The elbow motor of a robot arm sits beside the joint, so that cables can pass through the middle. This gear takes its drive to the hollow input of the joint's reducer. Quantity: 1,000 a year.

Axial positions count from the end face of the reducer's input hub, plus toward the motor.

- Pinion: 24 teeth, module 2.5, 20°, axis 112.5 mm away, teeth from −3 to +19. The pair's ratio is 2.75.
- Input hub: 91.96 mm outside, with six M6 threads on a 74 mm circle.
- A fixed pipe, 50 mm across, passes through the middle.
- Torque at the gear up to about 80 N m, reversing; about 1,400 rpm; in grease.
- Room: 182 mm across, from −6 to +25.
- Play at the joint must stay small.

A ratio of 2.75 to a 24-tooth pinion means 66 teeth: pitch diameter 165 mm, 170 over the tips, 6 mm clear of the room's wall. At 80 N m a tooth carries 80 / 0.0825 = 970 N. The load reverses all day, so the gear is 16MnCr5, hobbed, case-hardened and ground. Each tooth is 0.1 mm thin, which gives the mesh its running play.

It is a plain disc, 20 mm wide. The pinion's teeth overlap it by 2 mm on the motor side. A recess 92 mm across and 3 mm deep centres it on the input hub. The 56 mm bore leaves 3 mm round the fixed pipe.

Six M6 screws hold it by friction. Their heads sit in pockets 7 mm deep, below the face, with 10 mm of steel under each.

The model, in build123d:

```python
"""J3 centre gear. z = 0 is its face toward the reducer, at -3 in the brief's count; +z looks toward the motor."""

import math
from dataclasses import dataclass
from typing import NamedTuple
from build123d import *

SUB = Mode.SUBTRACT
PITCH = {3: 0.5, 4: 0.7, 5: 0.8, 6: 1, 8: 1.25, 10: 1.5, 12: 1.75, 16: 2, 20: 2.5}
STOCK = 3  # left on a cast face that is machined
DRAFT = 1.5
BORED, MILLED = 100, 0.06  # a seat too large for the boring head is milled, and this much wider
BREAK = 0.5  # chamfer on turned edges and at the mouths of seats
LEAD_ANGLE = 30
BACKLASH = 0.04
MAIN_BACKLASH = 0.1


class Cut(NamedTuple):
    """A machined feature on the face that looks along way, at level. Spots are in the two other coordinates."""
    kind: str  # face, seat (a fit), recess, drill, tap, ream, slot (for a pin), track (a groove), or behind: the back of a flange, in to d
    way: str
    level: float
    spots: list  # for a face: the circles that its outline runs round; for a track: its floor; for a slot: the centres of its two ends
    d: float = 0
    depth: float = 0
    over: float = 0  # it starts this far above the face
    pitch: float = 0  # of a fine thread
    frame: Location = Location()
    lead: float = 0  # length of a seat's lead-in for a seal


class Round(NamedTuple):
    """A turned shape from z = start. Each step is (d, to z), or (d, d at its end, to z) for a cone."""
    start: float
    outside: tuple
    inside: tuple = ()


class Spur(NamedTuple):
    module: float
    teeth: int
    z0: float
    z1: float
    backlash: float = BACKLASH


@dataclass(frozen=True, eq=False)
class Reducer:
    """Carrier face on z = 0, the rest toward -z. front and seat: the two faces of the case's rim."""
    rim: float
    front: float
    seat: float
    pilot: float
    length: float
    case_holes: list
    case_screw: int
    grip: float
    carrier: float
    spigot: float
    carrier_holes: list
    carrier_screw: int
    hub: float
    bore: float
    tail: float
    case_dowel: tuple
    case_dowels: list
    carrier_dowel: tuple
    carrier_dowels: list
    zero: float  # where the zero mark stands on the rim
    outlet: float = None  # and where the grease comes out, behind the main bearings


def polar(r, angle, centre=(0, 0)):
    return centre[0] + r * math.cos(math.radians(angle)), centre[1] + r * math.sin(math.radians(angle))


def circle(d, count, centre=(0, 0), first=None):
    """A bolt circle; it straddles the X axis unless first gives an angle."""
    return [polar(d / 2, (180 / count if first is None else first) + 360 * k / count, centre) for k in range(count)]


def inset(circles, by):
    return [(a, b, r - by) for a, b, r in circles]


CAP_HEAD = {3: (5.5, 2.5), 4: (7, 3), 5: (8.5, 4), 6: (10, 5), 8: (13, 6), 10: (16, 8), 12: (18, 10), 16: (24, 14), 20: (30, 17)}  # ISO 4762: head, key
DOWEL_10 = (10, 20)
R3 = Reducer(270, 4, 36, 220, 65, circle(246, 16, first=0), 10, 19, 190, 110, circle(156, 12), 10, 92, 54, 6, DOWEL_10, circle(246, 16)[:1], DOWEL_10, [(78, 0)], 180, 180 + 180 / 16)
J3_WHEEL = Spur(2.5, 66, 0, 20, MAIN_BACKLASH)
J3_GEAR_HOLES = circle(74, 6)
GEAR_PILOT, GEAR_GRIP = 3, 10


def point(way, level, a, b):
    return Vector({"X": (level, a, b), "Y": (a, level, b), "Z": (a, b, level)}[way[1]])


def sign(way):
    return 1 if way[0] == "+" else -1


def on(way, level, spot=(0, 0), turn=0):
    """The place on a face whose Z looks along way."""
    return Plane(point(way, level, *spot), point(way, 0, *polar(1, turn)), point(way, sign(way), 0, 0)).location


def arcs(circles):
    """Start, middle and end of each arc of a line that runs anticlockwise round circles; a negative radius is a hollow."""
    normals = [math.degrees(math.atan2(q[1] - p[1], q[0] - p[0]) - math.acos((p[2] - q[2]) / math.dist(p[:2], q[:2]))) for p, q in zip(circles, circles[1:] + circles[:1])]
    out = []
    for (a, b, r), came, goes in zip(circles, normals[-1:] + normals, normals):
        turn = (goes - came) % 360 - 360 * (r < 0)
        out.append([polar(r, came + turn * f, (a, b)) for f in (0, 0.5, 1)])
    return out


def outline(circles, way="+Z", level=0):
    if len(circles) == 1:
        return Face(Wire.make_circle(circles[0][2], Plane(on(way, level, circles[0][:2]))))
    bends = [[point(way, level, *p) for p in arc] for arc in arcs(circles)]
    return Face(Wire([e for p, q in zip(bends, bends[1:] + bends[:1]) for e in (Edge.make_three_point_arc(*p), Edge.make_line(p[2], q[0]))]))


def pad(circles, way, level, height, edge=0, draft=DRAFT):
    """An outline raised along way with draft, its far edge rounded."""
    top = level + sign(way) * height
    solid = Solid.make_loft([outline(circles, way, level).outer_wire(), outline(inset(circles, height * math.tan(math.radians(draft))), way, top).outer_wire()], True)
    if not edge:
        return solid
    return solid.fillet(edge, solid.faces().sort_by(Axis((0, 0, 0), point(way, sign(way), 0, 0)))[-1].edges())


def prism(circles, way, level, height, mode=Mode.ADD):
    extrude(outline(circles, way, level), height, point(way, sign(way), 0, 0), mode=mode)


def block(x0, x1, y0, y1, z0, z1):
    return Solid.make_box(x1 - x0, y1 - y0, z1 - z0, Plane((x0, y0, z0)))


def spun(points, at=Location()):
    """A solid of revolution from (r, z) or (r, z, radius of that corner)."""
    face = Face(Wire.make_polygon([(p[0], 0, p[1]) for p in points]))
    for r, z, blend in (p for p in points if len(p) == 3):
        face = face.fillet_2d(blend, [face.vertices().sort_by_distance((r, 0, z))[0]])
    return Solid.revolve(face, 360, Axis.Z).moved(at)


def profile(shape):
    """The half section of a Round, with its square outer edges chamfered."""
    def side(steps):
        starts = [shape.start] + [step[-1] for step in steps]
        return [p for z, step in zip(starts, steps) for p in ((step[0] / 2, z), (step[-2] / 2, step[-1]))]
    ring = side(shape.outside) + side(shape.inside or [(0, shape.outside[-1][-1])])[::-1]
    ring = [Vector(p) for p, q in zip(ring, ring[1:] + ring[:1]) if math.dist(p, q) > 1e-6]
    out = []
    for before, p, after in zip(ring[-1:] + ring, ring, ring[1:] + ring[:1]):
        u, v = p - before, after - p
        square = p.X > 0 and min(u.length, v.length) > 2.4 * BREAK and u.normalized().cross(v.normalized()).Z > 0.999 and abs(u.X * u.Y) < 1e-6
        out += [p - u.normalized() * BREAK, p + v.normalized() * BREAK] if square else [p]
    return [(p.X, p.Y) for p in out]


def turned(shape):
    revolve(Face(Wire.make_polygon([(r, 0, z) for r, z in profile(shape)])), Axis.Z)


def tap_drill(cut):
    """Diameter and depth of the hole under a thread."""
    pitch = cut.pitch or PITCH[cut.d]
    return round(cut.d - pitch + 0.01, 1), cut.depth + 2 * pitch


def as_cut(cut):
    return round(cut.d + MILLED * (cut.kind == "seat" and cut.d > BORED), 3)


def flare(lead):
    """How much a lead-in widens its seat, a side."""
    return round(lead * math.tan(math.radians(LEAD_ANGLE)), 3)


def slot_outline(ends, r):
    return [(*end, r) for end in ends]


def machine(cuts):
    """Takes faces, seats and holes out of the part being built."""
    for cut in cuts:
        r = as_cut(cut) / 2
        if cut.kind == "face":
            tool = Solid.extrude(outline(cut.spots, cut.way, cut.level), point(cut.way, sign(cut.way) * (cut.over or 2 * STOCK), 0, 0))
            add(tool.moved(cut.frame), mode=SUB)
            continue
        if cut.kind == "track":
            extrude(on(cut.way, cut.level) * cut.spots[0], cut.over, point(cut.way, sign(cut.way), 0, 0), mode=SUB)
            continue
        if cut.kind == "behind":
            add(spun([(r, -cut.depth), (r + 30, -cut.depth), (r + 30, -cut.depth - 2 * STOCK), (r, -cut.depth - 2 * STOCK)], on(cut.way, cut.level)), mode=SUB)
            continue
        if cut.kind == "slot":
            for ends in cut.spots:
                prism(slot_outline(ends, r), cut.way, cut.level - sign(cut.way) * cut.depth, cut.depth, SUB)
                add(pad(slot_outline(ends, r - BREAK), cut.way, cut.level - sign(cut.way) * 2 * BREAK, 3 * BREAK, draft=-45), mode=SUB)
            continue
        wall = [(r, cut.over), (r, -cut.depth)]
        if cut.kind == "seat":
            wall = [(r + (flare(cut.lead) or BREAK), 0), (r, -(cut.lead or BREAK)), (r, -cut.depth)]
        if cut.kind == "tap":
            core, deep = tap_drill(cut)
            wall += [(core / 2, -cut.depth), (core / 2, -deep)]
        tool = spun([(0, wall[0][1]), *wall, (0, wall[-1][1])])
        add([tool.moved(cut.frame * on(cut.way, cut.level, spot)) for spot in cut.spots], mode=SUB)


def clear(d):
    """ISO 273 clearance hole."""
    return {3: 3.4, 4: 4.5, 5: 5.5, 6: 6.6, 8: 9, 10: 11, 12: 13.5, 16: 17.5, 20: 22}[d]


def sunk(way, level, spots, screw, height, grip):
    """Counterbored holes through height, with grip left under each head."""
    return [Cut("recess", way, level, spots, CAP_HEAD[screw][0] + 1.5, height - grip), Cut("drill", way, level - sign(way) * (height - grip), spots, clear(screw), grip)]


def tooth_half(module, teeth, r, backlash=BACKLASH):
    """Half the angle, in degrees, of a 20 degree involute tooth at radius r."""
    pressure = math.radians(20)
    here = math.acos(min(1, module * teeth / 2 * math.cos(pressure) / r))
    return math.degrees((math.pi / 2 - backlash / module) / teeth + math.tan(pressure) - pressure - math.tan(here) + here)


def spur_teeth(gear):
    """Cuts the gaps; a tooth stands on +X."""
    module, teeth = gear.module, gear.teeth
    pitch = module * teeth / 2
    root, tip = pitch - 1.25 * module, pitch + 1.1 * module
    foot = max(root, pitch * math.cos(math.radians(20)))
    at = lambda r, side: Vector(*polar(r, side * (180 / teeth - tooth_half(module, teeth, r, gear.backlash))), gear.z0)
    edges = [Edge.make_line(at(r, -1), at(r, 1)) for r in (root, tip)]
    for side in (-1, 1):
        edges.append(Edge.make_three_point_arc(at(foot, side), at(0.55 * foot + 0.45 * tip, side), at(tip, side)))
        if foot > root:
            edges.append(Edge.make_line(at(root, side), at(foot, side)))
    gap = Face(Wire(edges))
    extrude([gap.rotate(Axis.Z, (k + 0.5) * 360 / teeth) for k in range(teeth)], gear.z1 - gear.z0, (0, 0, 1), mode=SUB)


def keyway(key, d, z0, z1):
    add(block(0, d / 2 + key.in_hub, -key.w / 2, key.w / 2, z0, z1), mode=SUB)


def tip(gear):
    return gear.module * (gear.teeth + 2)


def gear_screws(gear, spots, screw):
    return sunk("+Z", gear.z1, spots, screw, gear.z1 - GEAR_PILOT, GEAR_GRIP)


J3_GEAR, J3_GEAR_CUTS = Round(0, ((tip(J3_WHEEL), J3_WHEEL.z1),), ((R3.hub, GEAR_PILOT), (56, J3_WHEEL.z1))), gear_screws(J3_WHEEL, J3_GEAR_HOLES, 6)
shape = J3_GEAR
cuts = J3_GEAR_CUTS
teeth = J3_WHEEL
hub_key = None

with BuildPart() as part:
    turned(shape)
    if teeth:
        spur_teeth(teeth)
    if hub_key:
        keyway(hub_key, min(step[0] for step in shape.inside), shape.start, shape.inside[-1][-1])
    machine(cuts)

result = part.part
```
